- Closes the back of a prosthetic hand over its control board; must come off for service.
- Datum: centre of the socket's rim, x across the hand toward the little finger, y to the back, z to the fingers.
- Continues the palm shell's surface: 49 mm wide at the wrist, 70 mm at z = 66; the back lies at y = 24 at the wrist and 17.5 at z = 66.
- Meets the palm shell at y = 6, and the knuckle band at z = 68.6, over a lip 1.5 mm below the surface.
- At the wrist it must clear the socket's ring, whose top lies at z = 0.8: the hand turns on it.
- Round the thumb's root, on the index side, it holds part of a rubber gaiter's edge.
- Two M2 threaded posts end at y = 16.8, at x = ±14.6, z = 41.
- A rubber key, an oval of 13 x 20 mm, sits at z = 45, tilted 7 degrees, over a switch on the board.
- Carries no grip load, only finger presses and knocks. Sweat and dirt outside.
- 300 a year.

The cover is a thin sculpted shell with undercut edges, and 300 a year won't pay for an injection tool with slides. It is powder printed in PA12, tumbled and painted black, with a 1.4 mm wall.

Two countersunk M2 screws hold it on the posts. They pass through 6.4 mm bosses inside the shell, and their heads lie sunk below the surface. Two screws near the middle can't keep the long edges shut, so lips on both sides reach 1.9 mm behind the palm shell's edge. The seam has 0.2 mm of play, enough for painted prints.

On the index side the edge steps forward to y = -4 below z = 41, so that the cover takes its share of the gaiter's opening.

The rubber key lies in an oval recess with 0.15 mm of play all round, glued to a printed floor. A 9 mm hole in that floor lets its centre dish in and reach the switch.

CAD program (FreeCAD, mm):

```python
"""Back cover."""

import math
import FreeCAD as App
import Part
from FreeCAD import Vector

PALM = [(0, -24.4, 24.4, -24.4, 24.4, 2, 2), (10, -27.3, 27, -24, 24, 2.1, 2.2), (19, -28.8, 28.9, -23, 23.2, 2.35, 2.4),
        (28, -29.7, 30.8, -21.5, 22.3, 2.6, 2.7), (38, -30.7, 32.2, -18, 21.2, 3, 2.9), (48, -32.2, 33.4, -14, 20, 3.6, 3),
        (57, -33.7, 34.2, -12.3, 18.8, 4.3, 3.2), (66, -35.3, 34.7, -12, 17.5, 4.6, 3.6), (76, -35, 34.4, -10.8, 16.6, 4.6, 3.8),
        (87, -33.8, 33.6, -8.8, 15.6, 4.6, 3.8)]
SINK_D = {2: 4.4, 2.5: 5.5}
SHELL_T, SHELL_BOTTOM, SHELL_SEAM_Y = 1.4, 1.1, 6
BAND_SEAM = [(-30, 78), (5, 68.6), (40, 68.6)]
BAND_T = 2.5
CHASSIS_BACK = -3.2
PILLARS = ((-14.6, 41), (14.6, 41))
PILLAR_L = 15
STANDOFF_L = 4
BOARD_T = 1
MODE_SWITCH_Z = 45
MODE_KEY = App.Placement(Vector(0, 19.7, MODE_SWITCH_Z), App.Rotation(Vector(1, 0, 0), -83))
KEY_SIZE = (6.5, 10)
COVER_SCREW_Y = 19.3
GAITER_PLANE = App.Rotation(Vector(0, 0, 1), -50) * App.Rotation(Vector(1, 0, 0), 90)
GAITER_HOLE = [(14.5, 25), (7.5, 40), (-7, 46), (-19.5, 41.5), (-22.5, 25), (-15.5, 9.5), (-3, 5), (11, 9.5)]


def loop(points):
    """A closed smooth curve."""
    curve = Part.BSplineCurve()
    curve.interpolate(Points=points, PeriodicFlag=True, Parameters=[float(k) for k in range(len(points) + 1)])
    return Part.Wire([curve.toShape()])


def oval(z, x0, x1, y0, y1, front, back):
    """The section of one row."""
    x, y = (x0 + x1) / 2, (y0 + y1) / 2
    points = []
    for k in range(24):
        c, s = -math.sin(k * math.pi / 12), math.cos(k * math.pi / 12)
        n = back if s > 0 else front
        r = (abs(c) ** n + abs(s) ** n) ** (-1 / n)
        points.append(Vector(x + (x1 - x) * r * c, y + (y1 - y) * r * s, z))
    return loop(points)


def spread(rows, steps, count):
    """Rows at even steps, on curves that pass through the given ones without overshoot."""
    rates = [[(v - u) / h for u, v in zip(a, b)] for a, b, h in zip(rows, rows[1:], steps)]
    slopes = [rates[0], *([2 * p * q / (p + q) if p * q > 0 else 0 for p, q in zip(a, b)] for a, b in zip(rates, rates[1:])), rates[-1]]
    out = []
    for i in range(count):
        s, k = i * sum(steps) / (count - 1), 0
        while k < len(steps) - 1 and s > steps[k]:
            s, k = s - steps[k], k + 1
        t, h = s / steps[k], steps[k]
        out.append([(1 + 2 * t) * (1 - t) ** 2 * a + t * (1 - t) ** 2 * h * p + t * t * (3 - 2 * t) * b + t * t * (t - 1) * h * q
                    for a, b, p, q in zip(rows[k], rows[k + 1], slopes[k], slopes[k + 1])])
    return out


def inset(rows, wall):
    """The rows of the face that lies one wall further in."""
    out = []
    for k, row in enumerate(rows):
        a, b = rows[max(k - 1, 0)], rows[min(k + 1, len(rows) - 1)]
        out.append((row[0], *(row[i] + wall * math.hypot(1, (b[i] - a[i]) / (b[0] - a[0])) * (1 if i % 2 else -1) for i in range(1, 5)), *row[5:]))
    return out


def body(rows, count):
    steps = [math.hypot(b[0] - a[0], max(abs(v - u) for u, v in zip(a[1:5], b[1:5]))) for a, b in zip(rows, rows[1:])]
    return Part.makeLoft([oval(*row) for row in spread(rows, steps, count)], True, False, False, 8)


def palm_body(wall=0.0):
    rows = inset(PALM, wall)
    past = 1 + wall / 2
    return body([(-past, *rows[0][1:]), *rows[1:-1], (rows[-1][0] + past, *rows[-1][1:])], 12)


def outline(points):
    """A polygon."""
    return Part.Face(Part.makePolygon([*points, points[0]]))


def across(points, width):
    """A side view (y, z), as wide on both sides of x = 0."""
    return outline([Vector(-width / 2, y, z) for y, z in points]).extrude(Vector(width, 0, 0))


def block(x0, x1, y0, y1, z0, z1):
    return Part.makeBox(x1 - x0, y1 - y0, z1 - z0, Vector(x0, y0, z0))


def rod(at, way, d, length):
    return Part.makeCylinder(d / 2, length, at, way)


def largest(part):
    return max(part.Solids, key=lambda s: s.Volume)


def gaiter_prism(points):
    face = Part.Face(loop([GAITER_PLANE.multVec(Vector(x, y, 9)) for x, y in points]))
    return face.extrude(GAITER_PLANE.multVec(Vector(0, 0, 45 - 9)))


def below_band(gap):
    return across([*[(y, z - gap) for y, z in BAND_SEAM], (40, -20), (-30, -20)], 100)


def palm_hull():
    hull = palm_body().common(below_band(0.15)).cut(block(-50, 50, -50, 50, -10, SHELL_BOTTOM))
    return hull.cut(palm_body(SHELL_T)).cut(gaiter_prism(GAITER_HOLE))


def back_zone(gap):
    """The back cover's share of the palm; under the gaiter its edge steps forward."""
    return block(-50, 50, SHELL_SEAM_Y - gap, 50, -5, 90).fuse(block(-50, 0, -4 - gap, 20, -5, 41 + gap))


def screw_hole(x, z):
    """A through hole with a 90 degree countersink, and room for the head above it."""
    y, r, sink, head = COVER_SCREW_Y, 2.2 / 2, SINK_D[2] / 2, (SINK_D[2] + 0.1) / 2
    section = [(0, y - 4), (r, y - 4), (r, y - (sink - r)), (sink, y), (head, y), (head, y + 5), (0, y + 5)]
    return outline([Vector(x + u, v, z) for u, v in section]).revolve(Vector(x, 0, z), Vector(0, 1, 0), 360)


def key_face(gap):
    """The oval of the mode key, larger by the gap."""
    ellipse = Part.Ellipse(MODE_KEY.multVec(Vector(0, KEY_SIZE[1] + gap, 0)),
                           MODE_KEY.multVec(Vector(KEY_SIZE[0] + gap, 0, 0)), MODE_KEY.Base)
    return Part.Face(Part.Wire([ellipse.toShape()]))


BOARD_Y = CHASSIS_BACK + PILLAR_L

cover = palm_hull().common(back_zone(-0.1))

root_outer, root_inner = palm_body(SHELL_T - 0.4), palm_body(BAND_T)
lip_outer, lip_inner = palm_body(SHELL_T + 0.1), palm_body(BAND_T - 0.1)
for x0, x1, z0 in ((20, 40, 24), (-40, -20, 48)):  # lips inside the palm shell's edge
    root = block(x0, x1, SHELL_SEAM_Y + 0.3, SHELL_SEAM_Y + 2.5, z0, 54).common(root_outer)
    cover = cover.fuse(root.cut(root_inner))
    lip = block(x0, x1, SHELL_SEAM_Y - 2, SHELL_SEAM_Y + 1, z0 + 0.5, 53.5).common(lip_outer)
    cover = cover.fuse(lip.cut(lip_inner))

for x, z in PILLARS:
    pillar = rod(Vector(x, BOARD_Y + BOARD_T + STANDOFF_L, z), Vector(0, 1, 0), 6.4, 10)
    cover = cover.fuse(pillar.common(root_outer))
    cover = cover.cut(screw_hole(x, z))

key_dir = MODE_KEY.Rotation.multVec(Vector(0, 0, 1))
cover = cover.fuse(key_face(1).extrude(key_dir * -1.2))
cover = cover.cut(key_face(0.15).extrude(key_dir * 3))
cover = cover.cut(rod(MODE_KEY.Base, key_dir * -1, 9, 3))

result = largest(cover)
Part.show(result)
```
